We need a stiffener where a breaker's drive box meets the hollow beam behind it. The box's back is 3 mm steel sheet, and the part lies flat on its rear face, inside the beam. Measure from the beam's middle plane and the top of its floor. The beam's steel sides, 3 mm thick, are at ±82 and its top at 148. Four M8 bolts at ±30, at heights 29 and 129, hold the mechanism. It may sit up to 0.8 mm off in any direction. Two push links pass through, within ±10.3 and between heights 42 and 85 over their whole movement. They push the mechanism forward with 5 kN while the breaker is closed, and the bolts pull that on this part. It has to reach the beam's sides without bending the box's back. Indoors, 10,000 operations, 1,200 a year.

The 5 kN arrives at four bolts and has to leave at the beam's sides, 52 mm further out. Taken as a strip built in at both sides, the part sees about 89 N m there. A 6 mm plate has some 800 mm³ of section left between its rounded corners, so about 110 MPa. The 3 mm sheet of the box alone would see over 400 MPa and yield. The beam's sides are 3 mm sheet too, though, and can hold the plate's edges with 48 N m at most before they yield. Of the 130 N m that 2.5 kN makes over 52 mm, the middle then takes at least the other 82. Beside the window 78 mm of the plate's height is left, or 468 mm³, so it sees at least 175 MPa there. The sides hold their 48 only once they are bent that far, so I don't count on them: with all 130 N m the middle would see 278 MPa, and its surface would yield, as S235 does at 235. To yield right through, it takes 165 N m (702 mm³ at 235 MPa), so the plate still carries the load.

I fill the whole space, 164 x 148, so that sides and floor can be welded along the edges. S235 is enough and welds easily. The plate is flat, so the laser cuts everything in one go: four 10 mm holes, which give the M8 bolts 1 mm all round, and a window 28 wide from height 27 to 97. That leaves the links about 12 mm above, 15 below and 3.7 at each side. The window's corners have a radius of 4, the plate's of 6.

The part in CadQuery (millimetres):

```python
"""Beam end plate. Lies behind the box's back and leads the drive links' thrust from the mechanism's four bolts into the beam's sides.
The beam's middle plane is x = 15, and the top of its floor is y = 3."""

import cadquery as cq

SHEET = 3
MID_X = 15  # the middle plane of mechanism, beam and poles
BEAM_HALF = 85
BEAM_H = 155
BEAM_TOP_T = 4
BEAM_INSIDE = BEAM_H - BEAM_TOP_T
END_PLATE_T, LINK_WINDOW = 6, (MID_X - 14, MID_X + 14, 30, 100, 4)
CROSS_BOLT = 30
FIXING_HOLE = 10
REAR_BOLTS = [(MID_X + side * CROSS_BOLT, z) for z in (32, 132) for side in (-1, 1)]


def panel(x0, x1, y0, y1, radius):
    return (
        cq.Workplane("XY")
        .center((x0 + x1) / 2, (y0 + y1) / 2)
        .rect(x1 - x0, y1 - y0)
        .extrude(END_PLATE_T)
        .edges("|Z")
        .fillet(radius)
    )


half = BEAM_HALF - SHEET
plate = (
    panel(MID_X - half, MID_X + half, SHEET, BEAM_INSIDE, 6)
    .cut(cq.Workplane("XY").pushPoints(REAR_BOLTS).circle(FIXING_HOLE / 2).extrude(END_PLATE_T))
    .cut(panel(*LINK_WINDOW))
)

result = plate
```
